Inside a toy robot's right foot, one part has to hold the drive motor and locate its reduction gears. Measure outward from the foot's seam, forward from the ankle and up from the floor. The motor is 20 mm across with flats 15 mm apart and 25 mm long; its face lies at 8 mm, with a 6 mm bearing boss, and its axis 30 mm forward and 11.7 mm up. The foot's inner shell stops its far end, with 0.35 mm of play. Two gears with 15.7 mm wheels turn on 1.5 x 10 mm steel pins, 20 and 10.5 mm forward at the same height; the gears start at 10 and 11.9 mm. The output axle, 0.5 mm forward and 11 mm up, arrives from behind with a 16.7 mm gear, its 3.6 mm hub and a roller already fitted. It runs in other parts. A lid closes the gears at 16.6 mm; two 2 x 6 mm thread-forming screws hold it, and its sockets carry the pins' outer ends. A 12 mm idle roller, reaching 7.4 mm, turns 47 mm forward and 6 mm up. The foot's floor lies 2.3 mm up. Tooth forces reach 7.3 N. Yearly need: 200,000.

Gear centres of 10 and 9.5 mm decide how the train runs, so motor and both pins belong in one piece. I injection mould it in ABS: a tray for the gears on one side, a sleeve for the motor on the other, parted at the back of the tray.

The sleeve follows the motor's round sides and flats with 0.06 mm a side at its floor. The flats stop the motor from turning. A 6.5 mm hole passes its bearing boss.

The pins are pressed into 1.48 mm holes. A raised spacer round each sets its gear's height and lengthens the grip. The second spacer is cut away where the first gear's teeth pass.

Rim and floor are open behind, with a 4.2 mm slot for the 3.6 mm hub, because the axle comes in with gear and roller already on it. A flute in the sleeve clears the idle roller by 0.45 mm. Two posts beside the motor's axis take the lid's screws. The case is 18.4 mm high.

The model, in build123d:

```python
"""Right gear case."""

import math
from functools import cache
from build123d import *

INNER = -1
DRAFT = 1
CORNER_R = 0.7
PILOT_D = 1.6
BOSS_D = 4.3
CORE_DRAFT = 0.6
MODULE = 0.5
MOTOR_TEETH = 10
PINION_TEETH = 8
WHEEL_TEETH = 30
OUTPUT_TEETH = 32
ROLLER_D = 22
IDLER_D = 12
TYRE_WIDTH = 14
REAR_AXLE, FRONT_AXLE, GEAR_RISE = (-0.5, ROLLER_D / 2), (-47, IDLER_D / 2), 4
CENTRES = [MODULE * (a + b) / 2 for a, b in ((MOTOR_TEETH, WHEEL_TEETH), (PINION_TEETH, WHEEL_TEETH), (PINION_TEETH, OUTPUT_TEETH))]
GEAR_Y, GEAR_Z = REAR_AXLE[0] - CENTRES[2] * math.cos(math.radians(GEAR_RISE)), REAR_AXLE[1] + CENTRES[2] * math.sin(math.radians(GEAR_RISE))
MOTOR_AT, GEAR_PINS = (GEAR_Y - CENTRES[1] - CENTRES[0], GEAR_Z), [(GEAR_Y - CENTRES[1], GEAR_Z), (GEAR_Y, GEAR_Z)]
GEAR_PLANES = (10, 11.9, 14.1)
GEAR_PIN = (1.5, 10)
GEAR_PINS_AT = (8.1, 9.1)
OUTPUT_HUB_D = 3.6
MOTOR_FACE = 8
MOTOR_CAN = (20, 15, 25)
CASE_WALL = 1.2
CASE_SIDE = 1.15
CASE_R = 0.5
CASE_NOSE = 11.4
CASE_HALF = 9.2
CASE_RIM = 16.6
RIM_ROOM = 0.45  # round the idle roller, where it passes the sleeve


def spot(axis, u, v, level):
    """The point u, v in the plane that is square to the axis at that level."""
    return Vector({"x": (level, u, v), "y": (u, level, v), "z": (u, v, level)}[axis])


def slope(angle):
    return math.tan(math.radians(angle))


def oblong(u0, u1, v0, v1, radius=0):
    return [(u0, v0, radius), (u1, v0, radius), (u1, v1, radius), (u0, v1, radius)]


def outline(axis, corners, level, grow=0.0):
    """A closed wire through corners (u, v, radius), grown outward by so much."""
    points = [complex(*c[:2]) for c in corners]
    hand = math.copysign(1, sum((a.conjugate() * b).imag for a, b in zip(points, points[1:] + points[:1])))
    at = lambda p: spot(axis, p.real, p.imag, level)
    bends = []
    for k, p in enumerate(points):
        come, go = ((b - a) / abs(b - a) for a, b in ((points[k - 1], p), (p, points[(k + 1) % len(points)])))
        turn = math.atan2((go / come).imag, (go / come).real)
        out = -1j * hand * (come + go) / abs(come + go)
        p += out * grow / math.cos(turn / 2)
        convex = math.copysign(1, turn * hand)
        radius = max(corners[k][2] + grow * convex, 0.2) if corners[k][2:] and corners[k][2] else 0
        run = radius * abs(math.tan(turn / 2))
        bends.append((p - come * run, p - out * convex * radius * (1 / math.cos(turn / 2) - 1), p + go * run))
    edges = []
    for (start, middle, end), following in zip(bends, bends[1:] + bends[:1]):
        if abs(end - start) > 1e-6:
            edges.append(Edge.make_three_point_arc(at(start), at(middle), at(end)))
        if abs(following[0] - end) > 1e-6:
            edges.append(Edge.make_line(at(end), at(following[0])))
    return Wire(edges)


def tiers(axis, corners, *levels, smooth=False):
    """A loft through one outline at several (level, grow)."""
    return Solid.make_loft([outline(axis, corners, *level) for level in levels], ruled=not smooth)


def prism(axis, corners, start, end, draft=DRAFT, grow=0.0):
    """An extrusion that has the outline's size at start and narrows by the draft; a negative draft widens it."""
    if not draft:
        return Solid.extrude(Face(outline(axis, corners, start, grow)), spot(axis, 0, 0, end - start))
    return tiers(axis, corners, (start, grow), (end, grow - abs(end - start) * slope(draft)))


def on_level(edges, axis, level):
    """Those of the edges that lie in the plane square to the axis at that level."""
    return [edge for edge in edges if all(abs(getattr(edge @ t, axis.upper()) - level) < 0.01 for t in (0, 0.3, 1))]


def rounded(solid, axis, level, radius):
    """The solid with the rim of its end at that level rounded: cut from a piece, it leaves a round inside corner."""
    return solid.fillet(radius, on_level(solid.edges(), axis, level))


def post(axis, at, d, start, end, draft=0.0):
    """A round post or hole, d across at start, that narrows by the draft; a negative draft widens it."""
    plane, length = Plane(spot(axis, *at[:2], start), z_dir=spot(axis, 0, 0, end - start)), abs(end - start)
    return Solid.make_cone(d / 2, d / 2 - length * slope(draft), length, plane) if draft else Solid.make_cylinder(d / 2, length, plane)


def pilots(axis, way, screws, level=0):
    return [post(axis, at, PILOT_D + 0.06, level - way, level + way * at[2], CORE_DRAFT) for at in screws]


CASE_OUTLINE = [(MOTOR_AT[0] - CASE_NOSE, GEAR_Z - CASE_HALF, 6.5), (REAR_AXLE[0] + CASE_HALF, GEAR_Z - CASE_HALF, CASE_HALF - 0.6),
                (REAR_AXLE[0] + CASE_HALF, GEAR_Z + CASE_HALF, CASE_HALF), (MOTOR_AT[0] - CASE_NOSE, GEAR_Z + CASE_HALF, 6.5)]
CASE_SCREWS = [(MOTOR_AT[0] - 6, GEAR_Z + way * 3.6, 5.6) for way in (-1, 1)]
CASE_BACK = MOTOR_FACE + 0.1
CASE_FLOOR = CASE_BACK + CASE_WALL


@cache
def make_left_gear_case():
    """A tray for the gears, with a sleeve behind it that the motor is pushed into."""
    back, (width, flats, _), (y, z), slot = CASE_BACK, MOTOR_CAN, REAR_AXLE, OUTPUT_HUB_D / 2 + 0.3
    with BuildPart() as pocket:
        add(post("x", MOTOR_AT, width + 0.12, back, -12, -CORE_DRAFT))
        add(prism("x", oblong(MOTOR_AT[0] - width, MOTOR_AT[0] + width, GEAR_Z - flats / 2 - 0.06, GEAR_Z + flats / 2 + 0.06), back + 1, -13, -CORE_DRAFT), mode=Mode.INTERSECT)
        fillet(on_level(pocket.edges(), "x", back), CORNER_R)
    with BuildPart() as spacer:  # under the second gear; it is open toward the first one's teeth
        add(post("x", GEAR_PINS[1], 4.2, CASE_FLOOR, GEAR_PLANES[1] - 0.15, CORE_DRAFT))
        add([post("x", GEAR_PINS[0], MODULE * (WHEEL_TEETH + 2), back, 20), prism("x", oblong(GEAR_Y - 3, GEAR_Y, GEAR_Z - 0.6, GEAR_Z + 0.6), back, 20, 0)], mode=Mode.SUBTRACT)
    with BuildPart() as case:
        add(prism("x", CASE_OUTLINE, back, CASE_RIM, CORE_DRAFT))
        add(prism("x", oblong(MOTOR_AT[0] - CASE_NOSE, MOTOR_AT[0] + CASE_NOSE, GEAR_Z - CASE_HALF, GEAR_Z + CASE_HALF, 6.5), back, -9, CORE_DRAFT))
        add([pocket.part, rounded(prism("x", CASE_OUTLINE, CASE_FLOOR, 20, -CORE_DRAFT, -CASE_SIDE), "x", CASE_FLOOR, CASE_R)], mode=Mode.SUBTRACT)
        add(post("x", FRONT_AXLE, IDLER_D + 2 * RIM_ROOM, TYRE_WIDTH / 2 + 0.6, -12, -CORE_DRAFT), mode=Mode.SUBTRACT)  # a flute in the sleeve clears the idle roller
        # rim and floor are open behind, where the axle slides in with its gear and roller already pressed on
        add(prism("x", [(y - 5, 0), (y + 12, 0), (y + 12, 25), (y - 1, 25), (y - 1, z), (y - 5, z)], CASE_FLOOR, 20, -CORE_DRAFT), mode=Mode.SUBTRACT)
        add(prism("x", [(y - slot, z - slot, slot - 0.1), (y + 12, z - slot - 1), (y + 12, z + slot), (y - slot, z + slot, slot - 0.1)], 5, 12, 0), mode=Mode.SUBTRACT)
        add([post("x", GEAR_PINS[0], 4, CASE_FLOOR, GEAR_PLANES[0] - 0.15, CORE_DRAFT), spacer.part])
        add([post("x", at, BOSS_D + 0.5, CASE_FLOOR, CASE_RIM, CORE_DRAFT) for at in CASE_SCREWS])
        fillet(on_level(case.edges(Select.LAST), "x", CASE_FLOOR), CASE_R)
        add([post("x", MOTOR_AT, 6.5, 5, 12), *(post("x", at, GEAR_PIN[0] - 0.02, x, 14) for at, x in zip(GEAR_PINS, GEAR_PINS_AT))], mode=Mode.SUBTRACT)
        add(pilots("x", INNER, CASE_SCREWS, CASE_RIM), mode=Mode.SUBTRACT)
    return case.part


piece = make_left_gear_case()

result = mirror(piece, Plane.YZ)
```
